The last gear of a micro servo also carries the steering arm. Heights start at the washer below it. A 9-tooth pinion, module 0.3, 20°, shift +0.5, drives it from 6.0 mm away, with teeth up to 2.6 mm. A bush of 4.9 mm bore lies from 4.6 to 5.6 mm and must also stop the gear from being pulled out. The arm needs 21 vee teeth, 4.85 mm over tips and 4.3 mm over roots, ending at 8.6 mm, and an M2 screw 4.2 mm deep. From below come a 1.33 mm shaft, flat 0.41 mm from its axis, up to 3.0 mm, and on the flat's side, 3.3 mm out, a 1.2 mm stop pin reaching 4.3 mm. Fixed lugs for that pin begin at 2.9 mm; the housing is 10 mm across. Stall torque is 0.147 N m. Yearly: 100,000.

Gear, journal and spline are one brass piece, so no joint between them can work loose. It is turned and tapped from bar, its spline and D-hole broached and its teeth hobbed.

The distance gives 2 x 6.0 / 0.3 - 9 = 31 teeth, 9.6 mm across. Their face is 2.5 mm: stall puts 32 N on a tooth, which is 206 MPa if one tip takes it all.

A 5.3 mm collar ends 0.2 mm under the bush and takes a pull on the arm. The journal is 4.87 mm, for 0.03 mm of play. A 4.2 mm groove between journal and spline gives the broach room to run out.

The D-hole is 0.02 mm tight on the shaft, so the shaft follows without lost motion. The pin's hole goes right through the gear beside the collar. The M2 thread is 4.8 mm deep, more than the screw needs.

The part in CadQuery (millimetres):

```python
"""Output gear. Its underside is z = 0, 0.1 mm above the washer."""

import math
import cadquery as cq

wall = 1
turret_z = 10.6
deck_top = 0.5
recess_depth = 0.3
stage_4 = (9, 31)
module = 0.3
pressure_angle = 20
shift = 0.5  # pinions outward, wheels inward
topping = 0.1  # off the pinions' diameter, for a tip land
backlash = 0.025  # off each gear
running_play = 0.02  # of the gears' reamed bores on the ground pin and shaft
shaft_bore = 1.35  # in gear B
shaft_d = shaft_bore - running_play
shaft_collar = (2.5, 0.5)  # diameter and thickness; it takes a push on the spline to the deck
edge_break = 0.1
gear_b = (2, 2.3, 1, 1.8, shaft_bore)
recess_z = deck_top - recess_depth
gear_b_z = recess_z + shaft_collar[1]
washer_z = gear_b_z + gear_b[1] + gear_b[3]
washer_thick = 0.2
end_float = 0.2
gear_b_float = 0.1  # between the shaft's collar and the output gear
output_z = washer_z + washer_thick + gear_b_float
output_face = 2.5
collar_d = 5.3
bush_bore = 4.9
journal_play = 0.03
journal_d = bush_bore - journal_play
spline_d = 4.85  # 21-tooth micro servo spline, vee teeth
spline_root_d = 4.3
spline_teeth = 21
spline_land = 0.09  # at tip and root
spline_relief = (4.2, 0.4)  # diameter and width of the groove that the broach runs out into
spline_length = 3
spline_end_z = turret_z + spline_length
output_length = spline_end_z - output_z
spline_start = output_length - spline_length
spline_chamfer = 0.2
horn_thread_d = 2  # M2; drawn plain in the output
horn_thread_depth = 4.8
tap_drill_d = 1.6
tap_drill_depth = 5.5
bush_z = turret_z - wall
collar_top = bush_z - end_float - output_z
stop_pin_d = 1.2  # as fitted; the spring pin is 1.3 when free
stop_pin_r = 3.3
shaft_flat = 0.41  # both flats, from the axis, on the stop pin's side
shaft_interference = 0.02  # across the output gear's D-hole


def polar(r, angle):
    return r * math.cos(angle), r * math.sin(angle)


def tip_d(teeth, x):
    return module * (teeth + 2 + 2 * x) - topping * (x > 0)


def toothed(teeth, x):
    """Involute outline with profile shift x; one tooth stands on +x."""
    alpha = math.radians(pressure_angle)
    pitch_r = module * teeth / 2
    base_r, tip_r = pitch_r * math.cos(alpha), tip_d(teeth, x) / 2
    root_r = pitch_r - (1.25 - x) * module
    involute = lambda a: math.tan(a) - a
    at_pitch = (module * (math.pi / 2 + 2 * x * math.tan(alpha)) - backlash) / (2 * pitch_r)
    half = lambda r: at_pitch + involute(alpha) - involute(math.acos(min(base_r / r, 1)))
    foot_r = root_r + (0.4 - 0.2 * x) * module  # where the flank runs into the root's round
    radii = [foot_r + (tip_r - foot_r) * k / 5 for k in range(6)]
    step = 2 * math.pi / teeth
    outline = cq.Workplane("XY")
    for k in range(teeth):
        rising = [polar(r, k * step - half(r)) for r in radii]
        falling = [polar(r, k * step + half(r)) for r in reversed(radii)]
        outline = (
            outline.spline(rising)
            .threePointArc(polar(tip_r, k * step), falling[0])
            .spline(falling)
            .threePointArc(polar(root_r, (k + 0.5) * step), polar(foot_r, (k + 1) * step - half(foot_r)))
        )
    return outline.wire()


def spline_corners(tight=0):
    """The vee teeth of the spline, tight smaller across; one tooth stands on +x."""
    tip_r, root_r, step = (spline_d - tight) / 2, (spline_root_d - tight) / 2, 2 * math.pi / spline_teeth
    tip, root = spline_land / 2 / tip_r, step / 2 - spline_land / 2 / root_r
    return [polar(r, k * step + angle) for k in range(spline_teeth) for r, angle in ((root_r, -root), (tip_r, -tip), (tip_r, tip), (root_r, root))]


def d_hole(tight):
    """The section of the sensor shaft's ends, tight smaller across."""
    r, flat = (shaft_d - tight) / 2, shaft_flat - tight / 2
    y = math.sqrt(r**2 - flat**2)
    return cq.Workplane("XY").moveTo(flat, -y).lineTo(flat, y).threePointArc((-r, 0), (flat, -y)).wire()


def turned(points):
    """Half section through (radius, z), revolved about z."""
    return cq.Workplane("XZ").polyline(points).close().revolve(360, (0, 0, 0), (0, 1, 0))


relief_r, teeth_start = spline_relief[0] / 2, spline_start + spline_relief[1]
gear = toothed(stage_4[1], -shift).extrude(output_face)
gear = gear.union(turned([
    (0, output_face), (collar_d / 2, output_face), (collar_d / 2, collar_top), (journal_d / 2, collar_top),
    (journal_d / 2, spline_start), (relief_r, spline_start), (relief_r, teeth_start), (0, teeth_start),
]))
gear = gear.union(
    cq.Workplane("XY", origin=(0, 0, teeth_start))
    .polyline(spline_corners()).close()
    .extrude(output_length - teeth_start)
)
inner, outer = spline_d / 2 - spline_chamfer, spline_d / 2 + spline_chamfer
gear = gear.cut(turned([(inner, output_length), (outer, output_length), (outer, output_length - 2 * spline_chamfer)]))

# horn screw's thread and tap drill, with the drill's point
thread_end, drill_end = output_length - horn_thread_depth, output_length - tap_drill_depth
gear = gear.cut(turned([
    (0, output_length), (horn_thread_d / 2, output_length), (horn_thread_d / 2, thread_end),
    (tap_drill_d / 2, thread_end), (tap_drill_d / 2, drill_end),
    (0, drill_end - tap_drill_d / 2 / math.tan(math.radians(70))),
]))

# seats of the sensor shaft and the stop pin, entered from below
gear = gear.cut(d_hole(shaft_interference).extrude(drill_end))
underside = cq.Workplane(cq.Plane(origin=(0, 0, 0), xDir=(1, 0, 0), normal=(0, 0, -1)))
gear = (
    gear.copyWorkplane(underside)
    .pushPoints([(stop_pin_r, 0)])
    .cskHole(stop_pin_d, stop_pin_d + 2 * edge_break, 90)
)

result = gear
```
